- Magnet body of a spring-applied brake: it holds the coil and the springs, and carries the three posts that set the air gap.
- Datum: pole face and axis; depths run rearward.
- Armature: 50.4 mm disc, 0.25 mm ahead of the pole face when applied.
- Coil: 37.5 mm outside, 22.1 mm bore, 21 mm long. Two 0.8 mm leads leave at the rear.
- Six springs, 4.3 mm across, stand 21.9 mm from the axis at 45 degrees and every 60 degrees on. They must be 10.25 mm long when applied.
- Three posts of 4.5 mm stand between them at 75, 195 and 315 degrees, same radius, with their ends at 2 mm depth. M2.5 screws through them reach 8.25 mm deep.
- Flux at release: about 0.3 mWb. A 7.8 mm shaft runs through.
- Room: 52 mm bore, 30 mm deep. Dry air; 600 a year.

Coil and springs fill the face, so the outline follows the flux and the holes. A groove from 22 to 37.6 mm, 21.5 mm deep, takes the coil. The total length of 25 mm leaves a 3.5 mm back wall; at 0.3 mWb it carries 300 µWb / (2π x 11 x 3.5 mm²) = 1.2 T.

The front 13 mm are 50 mm across, because spring pockets and threads need that ring. The pockets are 4.6 mm wide and leave 0.8 mm of steel on either side. Behind them the body steps down to 45 mm. That ring still has 480 mm² against the inner pole's 317 mm², so the step saves mass without choking the flux.

Pockets 10 mm deep plus the 0.25 mm gap give the springs their fitted length. Seats 2 mm deep locate the posts, and a 3 mm hole lets the leads out.

It is turned from 11SMnPb30, then milled and zinc plated.

The model, in CadQuery:

```python
"""Brake body."""

from math import cos, radians, sin, tan
import cadquery as cq

LEAD_IN = 0.3
PITCH = {2: 0.4, 2.5: 0.45, 3: 0.5, 4: 0.7}
TAP_DRILL = {2: 1.6, 2.5: 2.05, 3: 2.5, 4: 3.3}
SLIP = 0.01
BRAKE_D = 50
BRAKE_SCREW_R = 21.9
SPACER_ANGLE = 75
BRAKE_BODY_L = 25
SPACER_D = 4.5
SPACER_SEAT = 2
SPACER_THREAD = 7.5
BRAKE_BORE = 9
BRAKE_FLANGE_L = 13
YOKE_D = 45
COIL_GROOVE = (22, 37.6)
COIL_DEPTH = 21.5
BRAKE_LEAD_D, BRAKE_LEAD_ANGLE = 3, 225
BRAKE_LEAD_R = sum(COIL_GROOVE) / 4
SPRINGS = 6
POCKET_D = 4.6
POCKET_DEPTH = 10


def polar(r, angle):
    return r * cos(radians(angle)), r * sin(radians(angle))


def around(r, angle, count):
    return [polar(r, angle + 360 / count * k) for k in range(count)]


SPACERS = around(BRAKE_SCREW_R, SPACER_ANGLE, 3)
SPRING_POCKETS = around(BRAKE_SCREW_R, SPACER_ANGLE + 30, SPRINGS)


def point_length(d, angle=118):
    return d / 2 / tan(radians(angle / 2))


def drill_depth(size, thread):
    return thread + 3 * PITCH[size]


def tapped_hole(size, thread):
    """A drilled hole up from z = 0 with the drill's point, and a thread of that size in its mouth."""
    d = TAP_DRILL[size]
    depth = drill_depth(size, thread)
    return (
        cq.Workplane("XZ")
        .polyline([
            (0, 0),
            (size / 2, 0),
            (size / 2, thread),
            (d / 2, thread),
            (d / 2, depth),
            (0, depth + point_length(d)),
        ])
        .close()
        .revolve(360, (0, 0), (0, 1))
    )


def spigot(d, length):
    """A round step with a lead-in at its tip."""
    return cq.Workplane("XY").circle(d / 2).extrude(length).faces(">Z").edges().chamfer(LEAD_IN)


def holes(spots, d, depth):
    """Round cutters up from z = 0."""
    return cq.Workplane("XY").pushPoints(spots).circle(d / 2).extrude(depth)


coil_groove = (
    cq.Workplane("XY")
    .circle(COIL_GROOVE[1] / 2)
    .circle(COIL_GROOVE[0] / 2)
    .extrude(COIL_DEPTH)
)

body = (
    spigot(BRAKE_D, BRAKE_FLANGE_L)
    .union(spigot(YOKE_D, BRAKE_BODY_L))
    .cut(holes([(0, 0)], BRAKE_BORE, BRAKE_BODY_L))
    .cut(coil_groove)
    .cut(holes(SPRING_POCKETS, POCKET_D, POCKET_DEPTH))
    .cut(holes(SPACERS, SPACER_D + SLIP, SPACER_SEAT))
)
for x, y in SPACERS:
    body = body.cut(tapped_hole(2.5, SPACER_THREAD).translate((x, y, SPACER_SEAT)))
body = body.cut(holes([polar(BRAKE_LEAD_R, BRAKE_LEAD_ANGLE)], BRAKE_LEAD_D, BRAKE_BODY_L))

result = body
```
